- The fixed half of a folding drone arm's hinge.
- Datum: a point on the arm's axis; x outward, z up.
- Inboard: a carbon tube, 55 mm outside, ends at x = −45. Cables with a 28 mm plug run through it.
- Swinging half: 61.9 mm wide, 63.9 mm high, turning 135° toward +y on an upright screw at (0, 16) with a 10 × 80 mm shoulder. Two teeth on its −y side, between 12.5 and 23 mm above and below the axis, reach the lever.
- Open position: stopped at x = 42, z = ±28, adjustable for wear.
- Lock lever: 46 mm high, outside y = −36, on a 6 × 70 mm pin at (50, −49); shut, its handle's inner face rests on the fork at y = −48. Its 20 mm high catch hooks a 4 × 45 mm pin at (−38, −42).
- Loads: 600 N upward at x = 598; 45 N m about the upright screw.
- Rain and pesticide. 1,200 a year.

Thrust puts 600 × 0.598 = 359 N m on the hinge. The fork is 80 mm high to suit the screw's shoulder, which leaves two 8 mm cheeks round the swinging half. With their middles 72 mm apart, each takes 5.0 kN from the screw, or 62 MPa in bearing. That suits 7075-T6, milled from solid because ears, windows and cheeks face several ways. Bare, it would corrode in rain and pesticide, and faster against carbon, so it is anodised and the tube has an insulating ply under the bond.

A 62 mm sleeve is bonded over the tube for 51 mm. At about 400 N m the bond carries some 3.3 MPa, and two rivets back it up. A 46 mm bore passes the cables.

Two M5 set screws in the −y wall form the adjustable stop. Windows in that wall let the teeth through to the lever. Pockets 4.5 mm deep lighten the cheeks and leave ribs, and the mouth flares by 2 mm to lead the swinging half in.

The part in CadQuery (millimetres):

```python
"""Hinge fork. The fixed half: a sleeve on the stub, two ribbed cheeks, and a back wall with two set screws that are the open stop."""

import cadquery as cq

TUBE_D = 55
BOND = 0.3
SEAT_D = TUBE_D + BOND
RIVET_HOLE = 4.9
FORK_RIVET = -80
PIN = (0, 16)
LEVER_PIN = (50, -49)
KEEPER_PIN = (-38, -42)
KEEPER_H, LEVER_EAR_H = 45, 70
PIN_D = 10
FORK_FROM, FORK_BOX, FORK_ROOT, FORK_TO = -96, -62, -42, 60
FORK_H, FORK_GAP, FORK_BACK, FORK_FRONT, SLEEVE_D = 80, 64, -36, 33, 62
STUB_END = -45
CABLE_BORE = 46
KNUCKLE_W = 61.9
LEVER_H = 46
LEVER_WAIST = 24
LEVER_IN = -48
STOP_SCREWS = [(42, -28), (42, 28)]
STOP_GAP = 0.5
CATCH_H = 20
LEAD = 0.5  # lead-in chamfer of the bores


def pocket_tool(points, floor):
    """A pocket with rounded corners, from its floor up to the top of the fork."""
    return cq.Workplane(origin=(0, 0, floor)).polyline(points).close().extrude(top - floor).edges("|Z").fillet(2.6)


FORK_POCKETS = [[(-39, -25), (-39, 28), (-11, 28), (-11, 7)], [(-37, -31), (-5, 5), (3, 4), (15, -31)], [(7, 7), (20, -31), (53, -31)],
                [(11, 9), (55, -27), (55, 28), (11, 28)]]
TOOTH_FROM = LEVER_WAIST / 2 + 0.5
FORK_WALL = -KNUCKLE_W / 2 - STOP_GAP
SLOPE_POCKET, SLOPE_FLOOR = [(-55, -13), (-55, 13), (-44, 19), (-44, -19)], 33.5

top, ear = FORK_H / 2, LEVER_H / 2 + 0.3
plan = [(FORK_BOX, -32), (-54, FORK_BACK, 10), (-46, LEVER_IN, 4), (-32, LEVER_IN, 4), (-22, FORK_BACK, 10), (22, FORK_BACK, 10), (43, -59, 9),
        (FORK_TO, -59, 9), (FORK_TO, FORK_FRONT, 6), (FORK_BOX, FORK_FRONT)]
cheek = [(FORK_ROOT, FORK_GAP / 2), (FORK_TO - 2, FORK_GAP / 2), (FORK_TO + 2, FORK_GAP / 2 + 2)]  # flared, to lead the knuckle in

fork = cq.Workplane().polyline([p[:2] for p in plan]).close().extrude(top, both=True)
for x, y, r in plan[1:-1]:
    fork = fork.edges(cq.selectors.NearestToPointSelector((x, y, 0))).fillet(r)

# cuts that the upper and lower halves share
half = cq.Workplane("XZ").polyline([(FORK_BOX, 32), (FORK_ROOT, top), (FORK_BOX, top)]).close().extrude(70, both=True)
for pocket in FORK_POCKETS:
    half = half.union(pocket_tool(pocket, top - 4.5))
half = half.union(pocket_tool(SLOPE_POCKET, SLOPE_FLOOR))
for x0, height in ((-70, KEEPER_H), (0, LEVER_EAR_H)):
    half = half.union(cq.Workplane(origin=(x0, -70, height / 2)).box(70, 70 + FORK_BACK, top - height / 2, centered=False))
tooth_way = (
    cq.Workplane(origin=(10, -40, TOOTH_FROM - 0.3))
    .box(70, 10, ear - TOOTH_FROM + 0.3, centered=False)
    .edges("|Y")
    .fillet(5.1)
)
half = half.union(tooth_way)  # ways for the knuckle's teeth
fork = fork.cut(half).cut(half.mirror("XY"))

fork = fork.union(cq.Workplane("YZ", origin=(FORK_FROM, 0, 0)).circle(SLEEVE_D / 2).extrude(FORK_BOX - FORK_FROM))
gap = (
    cq.Workplane("XZ", origin=(0, 40, 0))
    .polyline([*cheek, *[(x, -z) for x, z in cheek[::-1]]])
    .close()
    .extrude(40 - FORK_WALL)
    .edges("|Y and <X")
    .fillet(8.5)
)
fork = fork.cut(gap)
# room for the lever
fork = fork.cut(cq.Workplane(origin=(0, -70, -ear)).box(80, 70 + FORK_BACK, 2 * ear, centered=False))
# room for the catch
fork = fork.cut(cq.Workplane(origin=(-70, -70, -CATCH_H / 2 - 1)).box(70, 70 + FORK_BACK, CATCH_H + 2, centered=False))

sleeve_end = cq.Workplane("ZY", origin=(FORK_FROM, 0, 0))
fork = fork.copyWorkplane(sleeve_end).cskHole(SEAT_D, SEAT_D + 2 * LEAD, 90, depth=STUB_END - FORK_FROM)
fork = fork.copyWorkplane(sleeve_end).hole(CABLE_BORE, FORK_ROOT + 1 - FORK_FROM)

above = cq.Workplane(origin=(0, 0, top))
fork = fork.copyWorkplane(above).pushPoints([PIN]).cskHole(PIN_D, PIN_D + 2 * LEAD, 90)
fork = fork.copyWorkplane(above).pushPoints([(FORK_RIVET, 0)]).hole(RIVET_HOLE)
fork = fork.cut(cq.Workplane("XZ", origin=(0, FORK_WALL, 0)).pushPoints(STOP_SCREWS).circle(5 / 2).extrude(70 + FORK_WALL))
fork = fork.copyWorkplane(above).pushPoints([LEVER_PIN]).hole(6)
fork = fork.copyWorkplane(above).pushPoints([KEEPER_PIN]).hole(4)

result = fork
```
